This is the right palm of a small humanoid, 20 a year. It carries five fingers and the five micro servos that pull them by line, and it hangs on the elbow servo. From the elbow's centre (y backward, z up, back of the hand toward -x), that servo ends at z = -38.5 and has M2 holes at x = ±8, z = -36 in its faces at y = ±16. The forearm's cover closes round it and ends at z = -47, with a slot for the palm's neck, 17.4 mm along x and 37 mm along y.

Four fingers hinge on 1.5 mm pins in line at z = -120, 11.2 mm apart and centred on y = -3. Their forks are 10.4 mm wide with a 3.8 mm gap; the thumb has the same fork. The lines run 3 mm to the palm side of the pins and elastic cords 3 mm to the back. A servo is 22.8 x 12.2 mm, with ears 32.3 mm long and screws 27.8 mm apart. The hand lifts 50 g, and a line pulls up to 32 N.

Five servos in so small a hand decide the layout. Three stand side by side at 12.5 mm, 37.5 mm in all, in a palm 44.6 mm wide. The other two lie across the wrist, for thumb and index. All go in from the palm side, so a servo can be changed without taking the hand off.

Sintered PA12 makes it in one piece, with angled thumb root, line channels and lead grooves that a cutter couldn't reach together. Two 2.3 mm lugs grip the elbow servo with countersunk screws.

Each knuckle is a 3.4 mm tongue in the finger's fork, with a 1.8 mm hole in which the pin turns freely and a corner that stops the finger when straight. Lines and elastics run in 1.4 mm holes. The elastics' knots sit in wider pockets behind the knuckles, and a post guides the two lines from the wrist.

CAD program (build123d, mm):

```python
"""Palm right, from the elbow's centre. It is drawn as the left palm, with its back toward +x, and mirrored at the end."""

import math
from collections import namedtuple
from build123d import *

Ear = namedtuple("Ear", "u v r")  # a circle that an outline wraps; (u, v) is a corner and (u, v, r) a rounded one
Servo = namedtuple("Servo", "width core nose tail side horn pcd holes")
PLAY = 0.2  # between a printed piece and what it lies against
LUG = 2.3  # printed lug under a countersunk screw
M2_FREE = 2.4
M2_SUNK = 4.5
LIGHT = Servo(width=32, core=24, nose=11.5, tail=38.5, side=13.5, horn=22, pcd=16, holes=4)
FLANGE = 16
CROWN_END = 32
END_ROW, END_SIDE = 36, 8
MICRO_L = 22.8
MICRO_EARS = 32.3
MICRO_HOLES = 27.8
MICRO_PILOT = 1.5
MICRO_SHIFT = 0.6  # a servo goes into its window so far off its seat, with its flat lead laid against its end
FRAME_HALF = FLANGE + LUG
FOREARM_END = -47
HAND_Y, WRIST_HALF, HAND_HALF, PALM_X = -3, 17.8, 22.3, -7
PALM_SIDE = [(14, FOREARM_END - PLAY), (14, -70), (15, -76), (15, -106), (3, -120), (-4.5, -120), (-4.5, -114), (PALM_X, -108), (PALM_X, FOREARM_END - PLAY)]
WRIST_FLARE = (-69, -76)
MICRO_PITCH, WRIST_SERVO, HAND_SERVO = 12.5, (0, -60.8), (4, -91)  # x of the ears and z of the group's middle
KNUCKLE_Z = -120
FINGER_PITCH = 11.2
FINGER_W = 10.4
FINGER_R = 4.5
TONGUE_W = 3.4
PIN_FREE = 1.8
TENDON_Y, TENDON_HOLE, TENDON_GROOVE, TENDON_HUB = 3, 1.4, 1.2, 2.3
TIE_Y = 2.1  # the holes in which the cords end lie deeper, where a finger tip and the ball of the thumb taper
INDEX_EYE, THUMB_EYE = (-13.2, -23.5, -76, -79), (-8.8, -23.5, -76, -84)  # x, y, top and bottom of two tendons' guides
KNOT_D = 2.4
KNOT_DEEP = 7
LEAD_GROOVE = (9.4, 12.8, 4)  # from x to x, and depth: the finger servos' leads run in it
KNUCKLE_GROOVE = (2.4, 10.5)  # width at the knuckles and length of the wedges between the fingers
THUMB_AT, THUMB_SLANT, THUMB_SPREAD = (-11, -29, -87), 58, 60
X, Y, Z = Vector(1, 0, 0), Vector(0, 1, 0), Vector(0, 0, 1)
FAR = 200
CUT, KEEP = Mode.SUBTRACT, Mode.INTERSECT


def sin(degrees):
    return math.sin(math.radians(degrees))


def cos(degrees):
    return math.cos(math.radians(degrees))


def both(lo, hi):
    """A span and its mirror image."""
    return [(lo, hi), (-hi, -lo)]


def flipped(points):
    return [Ear(-p.u, p.v, p.r) if isinstance(p, Ear) else (-p[0], *p[1:]) for p in points]


def whole(half):
    """A symmetric outline from its right half."""
    return [*half, *flipped(half)[::-1]]


def pairs(points):
    return [*points, *flipped(points)]


def rectangle(u0, u1, v0, v1, r=0):
    return [(u0, v0, r), (u1, v0, r), (u1, v1, r), (u0, v1, r)]


def slot(a, b, width):
    return [Ear(*a, width / 2), Ear(*b, width / 2)]


def anticlockwise(points):
    area = sum(a[0] * b[1] - b[0] * a[1] for a, b in zip(points, [*points[1:], points[0]]))
    return list(points) if area >= 0 else list(points[::-1])


def outline(points):
    """A face of lines and tangent arcs, through corners, rounded corners and ears."""
    points, circles = anticlockwise(points), []
    for before, p, after in zip([points[-1], *points], points, [*points[1:], points[0]]):
        centre, r = Vector(p[0], p[1]), p[2] if len(p) > 2 else 0
        if r and not isinstance(p, Ear):
            a, b = ((Vector(q[0], q[1]) - centre).normalized() for q in (before, after))
            centre, r = centre + (a + b).normalized() * (r / sin(a.get_angle(b) / 2)), math.copysign(r, b.cross(a).Z)
        circles.append((centre, r))
    lines = []
    for (c1, r1), (c2, r2) in zip(circles, [*circles[1:], circles[0]]):
        way, lean = (c2 - c1).normalized(), max(-1, min(1, (r1 - r2) / (c2 - c1).length))
        out = way * lean + way.cross(Z) * math.sqrt(1 - lean ** 2)
        lines.append((c1 + out * r1, c2 + out * r2, Z.cross(out)))
    edges = []
    for (a, b, way), (c, _, _) in zip(lines, [*lines[1:], lines[0]]):
        if (b - a).length > 1e-5:
            edges.append(Edge.make_line(a, b))
        if (c - b).length > 1e-5:
            edges.append(Edge.make_tangent_arc(b, way, c))
    return Face(Wire(edges))


def across(axis, at):
    """The sketch plane at that place and the way its axis points. Across x a sketch is (y, z), across y (x, z), across z (x, y)."""
    plane, way = {"x": (Plane.YZ, X), "y": (Plane.XZ, Y), "z": (Plane.XY, Z)}[axis] if isinstance(axis, str) else (axis, axis.z_dir)
    return plane.offset(at * way.dot(plane.z_dir)), way


def pad(axis, lo, hi, *outlines, mode=Mode.ADD):
    """Extrudes outlines from lo to hi along an axis."""
    plane, way = across(axis, lo)
    extrude([plane * outline(points) for points in outlines], amount=hi - lo, dir=way, mode=mode)


def pocket(axis, lo, hi, *outlines):
    pad(axis, lo, hi, *outlines, mode=CUT)


def block(x0, x1, y0, y1, z0, z1, mode=Mode.ADD):
    pad("z", z0, z1, rectangle(x0, x1, y0, y1), mode=mode)


def boss(axis, lo, hi, d, centres=((0, 0),), mode=Mode.ADD):
    plane, way = across(axis, lo)
    extrude([plane * Face(Wire.make_circle(d / 2, Plane((u, v, 0)))) for u, v in centres], amount=hi - lo, dir=way, mode=mode)


def bore(axis, lo, hi, d, centres=((0, 0),)):
    boss(axis, lo, hi, d, centres, CUT)


def countersink(axis, face, to, centres, deeper=0, d=M2_FREE):
    """Holes for countersunk M2 screws, from a face to the depth at to."""
    plane, way = across(axis, face)
    r = M2_SUNK / 2 + deeper
    cones = [Solid.make_cone(r, 0.5, r - 0.5, Plane(plane.from_local_coords((u, v, 0)), z_dir=way * (to - face))) for u, v in centres]
    add(cones, mode=CUT)
    bore(axis, min(face, to), max(face, to), d, centres)


def aim(at, z, x=None):
    """A place with its z and x pointing so."""
    return Location(Plane(tuple(at), x_dir=x, z_dir=z))


PALM_SCREWS = pairs([(END_SIDE, -END_ROW)])
WRIST_NECK = 8.5
FINGER_GAP = FINGER_R + 0.3
FINGERS = {name: HAND_Y + (k - 1.5) * FINGER_PITCH for k, name in enumerate(("index", "middle", "ring", "little"))}
MICROS = {"thumb": ((WRIST_SERVO[0], HAND_Y, WRIST_SERVO[1] + MICRO_PITCH / 2), (0, -1, 0)), "index": ((WRIST_SERVO[0], HAND_Y, WRIST_SERVO[1] - MICRO_PITCH / 2), (0, 1, 0)),
          **{name: ((HAND_SERVO[0], HAND_Y + k * MICRO_PITCH, HAND_SERVO[1]), (0, 0, 1)) for k, name in zip((-1, 0, 1), ("middle", "ring", "little"))}}  # middle of the ears, and the way to the output


def finger_joint(x):
    """What a fork sweeps round its pin at x, as it curls."""
    return [Ear(x, 0, FINGER_GAP), (x - FINGER_GAP - 2, -FINGER_R - 7), (x + 9, -FINGER_R - 7), (x + 9, FINGER_GAP)]


def tendon_groove(x):
    """Round the tongue at x, where tendon and elastic cross the joint."""
    return [(x - 6, TENDON_HUB), (x + TENDON_HUB, TENDON_HUB, 2.2), (x + TENDON_HUB, -TENDON_HUB, 2.2), (x - 6, -TENDON_HUB), (x - 6, -7), (x + 7, -7), (x + 7, 7), (x - 6, 7)]


def finger_stop(x):
    """The corner of a tongue, on which the next segment rests when it is straight."""
    return [(x, 0), (x + FINGER_R + 0.1, 0), (x + FINGER_R + 0.1, FINGER_R - 0.5, 0.4), (x, FINGER_R - 0.1)]


def thumb_seat(side=1, spread=THUMB_SPREAD):
    """The thumb's first pin, with x along the thumb when it is spread by that angle."""
    out = Vector(-side * sin(THUMB_SLANT), 0, -cos(THUMB_SLANT))
    along, inward = out * cos(spread) - Y * sin(spread), out * sin(spread) + Y * cos(spread)
    return aim((side * THUMB_AT[0], *THUMB_AT[1:]), inward.cross(along), along)


def make_palm_left():
    top, (flare0, flare1) = FOREARM_END - PLAY, WRIST_FLARE
    thumb, knuckles, tie = Plane(thumb_seat(spread=0)), list(FINGERS.values()), TENDON_HOLE / 2 - KNOT_DEEP
    window, ears = MICRO_L / 2 + 0.25, MICRO_EARS / 2 + 0.25
    with BuildPart() as palm:
        pad("y", -FAR, FAR, PALM_SIDE)
        boss("y", -FAR, FAR, 2 * FINGER_R, [(0, KNUCKLE_Z)])
        pad("x", -FAR, FAR, [(HAND_Y + y, z) for y, z in whole([(WRIST_HALF, 0), (WRIST_HALF, flare0), (HAND_HALF, flare1), (HAND_HALF, -FAR)])], mode=KEEP)
        # fork on the elbow servo's end
        block(PALM_X, WRIST_NECK, -FRAME_HALF, HAND_Y + WRIST_HALF, top, -LIGHT.tail - PLAY)
        block(-WRIST_NECK, WRIST_NECK, -FRAME_HALF, FRAME_HALF, top + 2.2, -LIGHT.tail - PLAY)
        for k, (lo, hi) in zip((1, -1), both(FLANGE, FRAME_HALF)):
            pad("y", lo, hi, rectangle(-END_SIDE - 3.2, END_SIDE + 3.2, -END_ROW - 3.2, -CROWN_END - 0.4, 1))
            countersink("y", k * FRAME_HALF, k * FLANGE, PALM_SCREWS)
        pocket("y", -11, 11, rectangle(-FAR, 3, top - 2, -LIGHT.tail - 2.5), rectangle(0, FAR, top + 1, -LIGHT.tail - 2.5))  # cable way
        # ball of the thumb
        root = [thumb.from_local_coords((-FINGER_GAP, v * FINGER_R, w * FINGER_W / 2)) for v in (1, -1) for w in (1, -1)]
        add(ConvexPolyhedron([*map(tuple, root), *[(x, HAND_Y - HAND_HALF + 1, z) for x, z in [(15, flare1), (2, flare1 + 0.5), (12, flare1 - 8)]]], mode=Mode.PRIVATE))
        for x, _, z0, z1 in (INDEX_EYE, THUMB_EYE):  # a post for the two tendons from the wrist
            block(x - 2, PALM_X, HAND_Y - HAND_HALF, HAND_Y - 1.5 * MICRO_PITCH - 0.1, z1, z0)
        pocket(thumb, -TONGUE_W / 2, TONGUE_W / 2, rectangle(-FINGER_GAP, 9, -9, 9))
        pad(thumb, -TONGUE_W / 2, TONGUE_W / 2, [(-FINGER_GAP - 1, FINGER_R), (-FINGER_GAP - 1, -FINGER_R), Ear(0, 0, FINGER_R)])
        pad(Plane(thumb_seat()), -TONGUE_W / 2, TONGUE_W / 2, finger_stop(0))
        for lo, hi in both(TONGUE_W / 2, FINGER_W / 2 + 0.3):
            pocket(thumb, lo, hi, rectangle(-FINGER_GAP, 9, -9, 9))
        bore(thumb, -FINGER_W, FINGER_W, PIN_FREE)
        pocket(thumb, -TENDON_GROOVE / 2, TENDON_GROOVE / 2, tendon_groove(0))
        pocket(thumb, -TENDON_GROOVE / 2, TENDON_GROOVE / 2, slot((tie, TIE_Y), (tie, FINGER_R), TENDON_HOLE))
        bore(thumb, -FINGER_W, FINGER_W, TENDON_HOLE, [(tie, TIE_Y)])  # the elastic is tied here
        for x, y, z0, z1 in (INDEX_EYE, THUMB_EYE):
            bore("z", z1 - 1, z0, TENDON_HOLE, [(x, y)])
        # knuckles
        sweep = [(v, KNUCKLE_Z - u, *r) if len(p) < 3 else Ear(v, KNUCKLE_Z - u, *r) for p in finger_joint(0) for u, v, *r in [p]]
        edges = [-FAR, *[y + k * TONGUE_W / 2 for y in knuckles for k in (-1, 1)], FAR]
        for lo, hi in zip(edges[::2], edges[1::2]):
            pocket("y", lo, hi, sweep)
        for y in knuckles[1:]:
            gap, (width, length) = y - FINGER_PITCH / 2, KNUCKLE_GROOVE
            pocket("x", -FAR, FAR, [(gap - 0.4, KNUCKLE_Z + length), (gap - width / 2, KNUCKLE_Z), (gap + width / 2, KNUCKLE_Z), (gap + 0.4, KNUCKLE_Z + length)])
        for y in knuckles:
            knuckle = Plane((0, y, KNUCKLE_Z), x_dir=-Z, z_dir=-Y)
            pad(knuckle, -TONGUE_W / 2, TONGUE_W / 2, finger_stop(0))
            pocket(knuckle, -TENDON_GROOVE / 2, TENDON_GROOVE / 2, tendon_groove(0))
        bore("y", -FAR, FAR, PIN_FREE, [(0, KNUCKLE_Z)])
        bore("z", KNUCKLE_Z + FINGER_GAP, HAND_SERVO[1], TENDON_HOLE, pairs([(TENDON_Y, y) for y in knuckles]))
        bore("z", KNUCKLE_Z + KNOT_DEEP, HAND_SERVO[1], KNOT_D + 0.4, [(TENDON_Y, y) for y in knuckles])  # the elastics' knots lie here, below the servos' ears
        # seats of the five servos, open to the palm
        for at, way in MICROS.values():
            seat, half = Plane(at, x_dir=way, z_dir=-X), MICRO_PITCH / 2 + 0.1
            pocket(seat, -FAR, FAR, rectangle(-window - MICRO_SHIFT, window, -half, half))
            pocket(seat, 0, FAR, rectangle(-ears - MICRO_SHIFT, ears, -half, half))
            bore(seat, -FAR, 0, MICRO_PILOT, pairs([(MICRO_HOLES / 2, 0)]))
        block(-FAR, WRIST_SERVO[0], HAND_Y - ears, HAND_Y + ears, WRIST_SERVO[1] - MICRO_PITCH - 3.1, WRIST_SERVO[1], CUT)
        # the servos' leads: notches, and a groove round the wrist's window that rises on the thumb's side
        (x0, x1, deep), rib = LEAD_GROOVE, HAND_SERVO[1] + window
        block(x0, x1, HAND_Y - window - deep, HAND_Y + 1.5 * MICRO_PITCH - 3, rib - 1, WRIST_FLARE[0] - 4, CUT)
        block(x0, x1, HAND_Y, HAND_Y + window + deep, WRIST_FLARE[0] - 5, WRIST_SERVO[1], CUT)
        block(x0 - 1, x1, HAND_Y - window - deep, HAND_Y, WRIST_FLARE[0] - 5, top + 1, CUT)
        pocket("x", x1, FAR, *[rectangle(y - 1.7, y + 1.7, rib - 1, rib + 3.4, 0.8) for (_, y, _), way in MICROS.values() if way[2]])
    return palm.part


part = make_palm_left()

with BuildPart() as twin:
    mirror(part, Plane.YZ, mode=Mode.ADD)

result = twin.part
```
